The rear bearing of a servo motor must slide along its axis as the shaft grows with heat. Its end shield is cast aluminium, which is soft and expands more than the bearing. A lining is wanted between them.

Datum: the closed end of the shield's seat, on the shaft axis.
- Shield seat: Ø80 H7, 24 mm deep.
- Bearing outer ring: Ø72, lying from 4 to 23 mm from the datum, free to slide.
- A spring ring of Ø71 fills the first 4 mm.
- Radial load 1.0 kN; the bearing moves a few tenths of a millimetre.
- Shield from 0 to 100 °C. The lining may not turn or creep in it.
- The seat can be machined again after fitting.

2,000 are needed a year.

A hard, smooth seat that expands with the bearing calls for steel. C45 tube, turned, leaves a wall of 4 mm between Ø72 and Ø80.

- The outside is Ø80.09. At 100 °C the aluminium outgrows it by about 80 × 80 × 10×10⁻⁶ = 0.06 mm, so little of the press fit is left, and at the limits of tolerance none: a plain sleeve could turn in the hot shield. A straight knurl of 1.2 mm pitch therefore holds it, over the 8 mm that enter last, its crests turned to Ø80.20. The widest seat grows to 80.03 + 0.06 = 80.09 mm against the steel, so the crests still bite about 0.05 mm a side.
- The finished bore is Ø72.02, which leaves the ring free to slide. Pressing closes the bore unevenly, so it is bored to its final size in the shield, true to the shield's own register. A sleeve turned to that size would leave only the few hundredths by which pressing closes it, too little to bore true. The program therefore draws the sleeve as it is pressed in, turned to Ø71.5, which leaves about 0.25 mm a side.
- A length of 24 mm fills the seat and covers spring ring and bearing with 1 mm to spare.
- 0.5 mm chamfers lead the sleeve into the shield and the bearing into the sleeve. Boring leaves only 0.24 mm of the bearing's chamfer, so it is cut again to 0.5 mm in the same set-up.

CAD program (CadQuery, mm):

```python
"""Bearing sleeve."""

import cadquery as cq

LEAD_IN = 0.5
REAR_BEARING = (30, 72, 19)
SLEEVE_D = 80
SLEEVE_L = 24
SLEEVE_FIT = 0.09
SLEEVE_PLAY = 0.02
BORING = 0.52  # left in the bore, which is bored to its final size in the shield
SLEEVE_KNURL_D = 80.2
SLEEVE_KNURL_L = 8
KNURL_CRESTS = 210
KNURL_DEPTH = 0.4


def tube(bore, d, start, end, edge):
    """A ring, with its four edges broken."""
    a, b = bore / 2, d / 2
    return (
        cq.Workplane("XZ")
        .polyline([(a + edge, start), (b - edge, start), (b, start + edge), (b, end - edge),
                   (b - edge, end), (a + edge, end), (a, end - edge), (a, start + edge)])
        .close()
        .revolve(360, (0, 0, 0), (0, 1, 0))
    )


sleeve = tube(REAR_BEARING[1] + SLEEVE_PLAY - BORING, SLEEVE_D + SLEEVE_FIT, 0, SLEEVE_L, LEAD_IN)
# The straight knurl, at the seat's open end (Z = 0), which enters last: a raised band, cut by grooves of 90 degrees
sleeve = sleeve.union(tube(SLEEVE_D - 4, SLEEVE_KNURL_D, 0, SLEEVE_KNURL_L, LEAD_IN))
groove = (
    cq.Workplane("XY")
    .polyline([(-KNURL_DEPTH, 0), (0.1, -KNURL_DEPTH - 0.1), (0.1, KNURL_DEPTH + 0.1)])
    .close()
    .extrude(SLEEVE_KNURL_L)
    .val()
)
grooves = (
    cq.Workplane("XY")
    .polarArray(SLEEVE_KNURL_D / 2, 0, 360, KNURL_CRESTS)
    .eachpoint(lambda loc: groove.moved(loc), True)
)

result = sleeve.cut(grooves)
```
